The turret of our glazing crane has two upright cheeks, 15 mm thick and 114 mm apart inside, welded to a level plate. They are 343 mm long at that plate and hold the boom's 40 mm pivot pin 293 mm above it. Please design the piece that ties them together between plate and pin.

It stands across the gap, 40 mm forward of the pin's axis. There the underside of the boom comes down to 220 mm above the plate when the boom is at its lowest. When slewing is blocked, the boom pushes sideways on the pin with about 1.6 kN. The two pin bores must also stay in line through welding. The piece is outdoors, and 20 are needed a year.

The cheeks are strong enough alone; their sideways stiffness is the trouble. As free plates 293 mm high, sharing 1.6 kN, they would lean about 0.3 mm at the pin. A plate set square across the gap works in shear and stops that.

I make it 180 mm high, which leaves 113 mm of cheek free. Bending goes with the cube of that height, so the lean falls to roughly a seventeenth. The boom's underside still passes 40 mm above it.

It is a plain rectangle, 114 × 180 mm, laser-cut from 12 mm S355, welded to the plate and both cheeks and painted with them. Its width also sets the gap while the turret is tacked together, which helps keep the bores in line.

CAD program (CadQuery, mm):

```python
"""Cheek web."""

import cadquery as cq

CHEEK_X = 57

web = cq.Workplane("XZ").box(2 * CHEEK_X, 180, 12, centered=(True, False, False))

result = web
```
